Needed: 2,400 a year, six to each flat linear motor without iron.

1. Job: push against a row of alternating magnets, 35 mm wide at 14.25 mm spacing. The useful field in the coil space averages about 0.26 T.
2. At least 3.8 N per ampere from each coil at its best position, and no more than 3.5 ohms.
3. Coils stand side by side at 19.0 mm on a circuit board 41 mm wide. There is 6.8 mm from the board to the finished motor face, which must be resin.
4. Solder pads, from the coil's centre: one inside the coil from (0, 7), one outside from (8.7, −17.5), both 5 mm long in y.
5. Some coils have a thermal switch in the middle, 2.8 × 6.6 × 1.2 mm.
6. Up to 1 A rms while accelerating.

Thrust comes from copper lying across the field, so I fill the space with it. The coil is 18.7 × 38 mm, leaving 0.3 mm to its neighbour, and 6.5 mm high, which keeps 0.3 mm of resin on top.

Its sides are 7.5 mm wide. That leaves an eye of 3.7 mm, enough for the thermal switch. It is wound on a former from 0.4 mm enamelled wire, 265 turns. The copper fills 33 of 49 mm², or 0.68, so the turns must lie neatly in the hollows of the layer below. Nothing would hold them between the former and the potting of the motor, so they are wound wet with thin epoxy, which cures before the coil comes off.

The turns are 30.5 mm long on average, so the force is 265 × 2 × 0.0305 × 0.26 = 4.2 N per ampere. A mean turn of 75 mm makes 20 m of wire and about 2.7 ohms cold. The outer corners have a radius of 8.5 mm, which keeps 1 mm at the inner ones for the 0.4 mm wire and leaves room for the outer solder joint. The start comes out in the eye and the finish at that corner, both flat on the board.

The model, in CadQuery:

```python
"""Coil."""

import cadquery as cq

COIL_W, COIL_L, COIL_H, COIL_LEG, COIL_R, COIL_WIRE = 18.7, 38, 6.5, 7.5, 8.5, 0.4
COIL_PADS = [(0, 7), (8.7, -17.5)]  # where the start and the finish are soldered

opening = (
    cq.Workplane("XY")
    .rect(COIL_W - 2 * COIL_LEG, COIL_L - 2 * COIL_LEG)
    .extrude(COIL_H)
    .edges("|Z")
    .fillet(COIL_R - COIL_LEG)
)

# start and finish of the wire
wire_ends = (
    cq.Workplane("XY")
    .pushPoints(COIL_PADS)
    .rect(COIL_WIRE, 5, centered=(True, False))
    .extrude(COIL_WIRE)
)

coil = (
    cq.Workplane("XY")
    .rect(COIL_W, COIL_L)
    .extrude(COIL_H)
    .edges("|Z")
    .fillet(COIL_R)
    .cut(opening)
    .union(wire_ends)
)

result = coil
```
